- Cross-piece in a gripper's mouth that carries springs, card pads and a sensor. Datum: centre of its upper face, z up.
- Opening: 43 x 27 mm, corners R3.5, with ledges at z = 0; beyond it a slot 16 mm wide runs out both ways. M2.5 screws cross the slot at x = ±35.3, z = -2.7.
- Two finger springs, 5 mm across, stand at x = ±29 and reach z = 0.8; 12 N each.
- Two pads at x = ±21.8 slide 2 mm on 3 mm stems, each with a 4.5 mm spring, 6.6 mm long at rest, round the stem. At rest their 6.5 mm feet start at z = -12.5, and 6 mm clips on the stems lie on the upper face.
- A lead screw's end, 6 mm across, reaches z = -4.4; a circlip on it sweeps 11.1 mm and reaches z = -3.6, and a stop washer above that sweeps 14 mm and reaches z = -2.7. Its nut is 24.6 mm long in x and 14 mm wide, and comes down to z = -2.
- Sensor board: 25 mm round, back at z = -10.5, M2 screws at y = ±9; its plug stands 2.6 mm up in the middle.
- 500 a year.

The loads are small, and the pad stems slide in it, so the bridge is acetal, which needs no bushes. At 500 a year it is milled from plate; a mould would be spread over few pieces.

The wide middle fits the opening with 0.2 mm of play and lands on the ledges, which sets its height. Arms 15.9 mm wide run out into the slot and take the two cross screws. Round reliefs clear the opening's sharp corners.

It is 10.5 mm thick, to put the board at its level. A trough 23 mm wide and 4.6 mm deep clears the nut by 2.6 mm and the screw's circlip by 1 mm. A narrower one, 8.5 mm deep, and an 8 mm window make room for the screw's end and the plug, which stay 3.5 mm apart, and leave 5.9 mm of thread for the board's screws.

Spring pockets are 9 mm deep, so the springs, 9.8 mm long with the fingers open, cannot lean far. The pads' springs sit in 4.6 mm pockets from below, and the pads' feet bottom on the underside after 2 mm.

CAD program (build123d, mm):

```python
"""Bridge."""

from build123d import *

LEAD_IN = 0.3
CLEARANCE = {2: 2.2, 2.5: 2.7, 3: 3.4}  # drills for screws to pass
PLATE_T = 6.5
CASE_L = 26.5
CASE_Z = -PLATE_T - CASE_L
SEAM = 0.5
THROAT_L = 43
THROAT_W = 27
THROAT_R = 3.5
PIVOT_X = 46
PIVOT_DEPTH = 19
BRIDGE_SCREW_X = 35.3
BRIDGE_SCREW_DEPTH = 20.7
JAW_Z = CASE_Z - SEAM
PIVOT_Z = JAW_Z - PIVOT_DEPTH
CRANK_L = 17
CRANK_Y = 1.8
CRANK_PLAY = 0.8
BRIDGE_L, BRIDGE_W, BRIDGE_T, BRIDGE_R, BRIDGE_EDGE, BRIDGE_PLAY = 75.6, 15.9, 10.5, 2, 0.6, 0.2
BRIDGE_RELIEF_D, BRIDGE_SINK_D = 4.4, 3.6
SPRING_X, SPRING_POCKET_D, SPRING_POCKET_DEPTH = PIVOT_X - CRANK_L + 0.3, 5.8, 9
TROUGH_L, TROUGHS, WINDOW_D = 33, [(23, 4.6), (11, 8.5)], 8  # widths and depths: room for the nut and the shaft's end, and for the sensor's socket
SPRING_POCKETS = [(x, 0) for x in (-SPRING_X, SPRING_X)]
PADS = [(x, 0) for x in (21.8, -21.8)]
PAD_HOLE_D, PAD_POCKET_D, PAD_POCKET_DEPTH = 3.1, 5, 4.6
SENSOR_HOLES = [(0, y) for y in (-9, 9)]
BRIDGE_Z = PIVOT_Z + CRANK_Y - CRANK_PLAY
ORIGIN = [(0, 0)]
ON_BASE = (Align.CENTER, Align.CENTER, Align.MIN)


def boss(d, z0, z1, spots=ORIGIN, plane=Plane.XY, mode=Mode.ADD):
    with Locations(plane), Locations(*[(x, y, min(z0, z1)) for x, y in spots]):
        Cylinder(d / 2, abs(z1 - z0), align=ON_BASE, mode=mode)


def hole(d, z0, z1, spots=ORIGIN, plane=Plane.XY):
    boss(d, z0, z1, spots, plane, Mode.SUBTRACT)


def sink(d, mouth, z, way, spots=ORIGIN, plane=Plane.XY, depth=None):
    """A cone from diameter mouth at level z to d, 90 degrees unless its depth is given; way is +1 or -1 into the part."""
    with Locations(plane), Locations(*[Location((x, y, z), (0 if way > 0 else 180, 0, 0)) for x, y in spots]):
        Cone(mouth / 2, d / 2, depth or (mouth - d) / 2, align=ON_BASE, mode=Mode.SUBTRACT)


def seat(d, z0, z1, spots=ORIGIN, plane=Plane.XY):
    """A fitting hole from its mouth z0 to z1, with a lead-in."""
    hole(d, z0, z1, spots, plane)
    sink(d, d + 2 * LEAD_IN, z0, 1 if z1 > z0 else -1, spots, plane)


def bridge_outline():
    """The middle is piloted in the jaw's throat and lands on its ledges."""
    length = THROAT_L - BRIDGE_PLAY
    with BuildSketch() as outline:
        RectangleRounded(BRIDGE_L, BRIDGE_W, BRIDGE_R)
        RectangleRounded(length, THROAT_W - BRIDGE_PLAY, THROAT_R)
        with GridLocations(length + BRIDGE_RELIEF_D, BRIDGE_W, 2, 2):  # clear the throat's sharp corners
            Circle(BRIDGE_RELIEF_D / 2, mode=Mode.SUBTRACT)
    return outline.sketch


BRIDGE_SCREWS = [(side * BRIDGE_SCREW_X, JAW_Z - BRIDGE_SCREW_DEPTH - BRIDGE_Z) for side in (-1, 1)]

with BuildPart() as bridge:
    extrude(bridge_outline(), amount=-BRIDGE_T)
    chamfer(bridge.edges().group_by(Axis.Z)[-1], BRIDGE_EDGE)
    for width, depth in TROUGHS:
        with BuildSketch():
            RectangleRounded(TROUGH_L, width, THROAT_R)
        extrude(amount=-depth, mode=Mode.SUBTRACT)
    hole(WINDOW_D, 0, -BRIDGE_T)
    seat(SPRING_POCKET_D, 0, -SPRING_POCKET_DEPTH, SPRING_POCKETS)
    hole(PAD_HOLE_D, 0, -BRIDGE_T, PADS)
    hole(PAD_POCKET_D, -BRIDGE_T, PAD_POCKET_DEPTH - BRIDGE_T, PADS)
    hole(CLEARANCE[2.5], -BRIDGE_W, BRIDGE_W, BRIDGE_SCREWS, Plane.XZ)
    sink(CLEARANCE[2.5], BRIDGE_SINK_D, BRIDGE_W / 2, -1, BRIDGE_SCREWS, Plane.XZ)
    hole(2, 0, -BRIDGE_T, SENSOR_HOLES)

result = bridge.part
```
